Two parallel feed belts in a stringing machine drop damaged solar cells off their ends, and one loose bin catches them all. The cells are 156 mm square. The belts' centre lines lie 250 mm either side of the machine's middle, and their tops are 170 mm above the deck on which the bin stands. Between the conveyors' end plates and the robots' pedestals there is 190 mm of room along the belts; across them 700 mm is free. An operator lifts the bin out and empties it every shift, splinters included. It must not rust or flake where splinters scratch it. One per machine, 100 a year.

This is a plain open box, but broken silicon is sharp and gritty. I fold it from 1.5 mm 304 and passivate it, so there is no paint to scratch.

Along the belts it measures 170 mm, which takes a 156 mm cell lying flat and leaves 20 mm of the room for lifting it out. Across them it is 670 mm long. The outer edges of the two cell paths are 2 x (250 + 78) = 656 mm apart, so both tracks fall into the same box.

The walls are 90 mm high. Their rim stays 80 mm below the belts, so a cell can tip over the roller without catching. All four walls are folded up from one blank with a 3 mm inside radius. The bin stands by its own weight and needs no fixings.

Folding alone wouldn't hold splinters. Where the bends meet, it leaves each corner of the floor without a 4.5 mm square, and a slit of about 0.3 mm up between the walls. So all four corners are welded shut from floor to rim and ground smooth inside and out, ahead of passivating. The operator lifts the bin by its rim, where a bare cut edge 1.5 mm thick could cut the hands, so the rim is deburred and its edges are rounded to 0.3 mm.

The part in CadQuery (millimetres):

```python
"""Reject bin."""

import cadquery as cq

SKIN_T = 1.5
PANEL_R = 3
RIM_R = 0.3  # of the rim's edges, by which the bin is lifted
FEED_Y = 250
BIN = (170, 90)


def tub(u, v, height, r):
    """A block on z = 0 with its lower edges rounded."""
    return cq.Workplane("XY").box(u, v, height, centered=(True, True, False)).faces("<Z").edges().fillet(r)


def pan(u, v, depth, t=SKIN_T, r=PANEL_R):
    """A sheet with its outer face on z = 0 and its edges folded to z = depth: both sides and both ends.
    Its corners are drawn as they are once welded shut and ground smooth."""
    inside = tub(u - 2 * t, v - 2 * t, depth, r).translate((0, 0, t))
    return tub(u, v, depth, r + t).cut(inside)


result = pan(BIN[0], 2 * FEED_Y + BIN[0], BIN[1], r=PANEL_R).faces(">Z").edges().fillet(RIM_R)
```
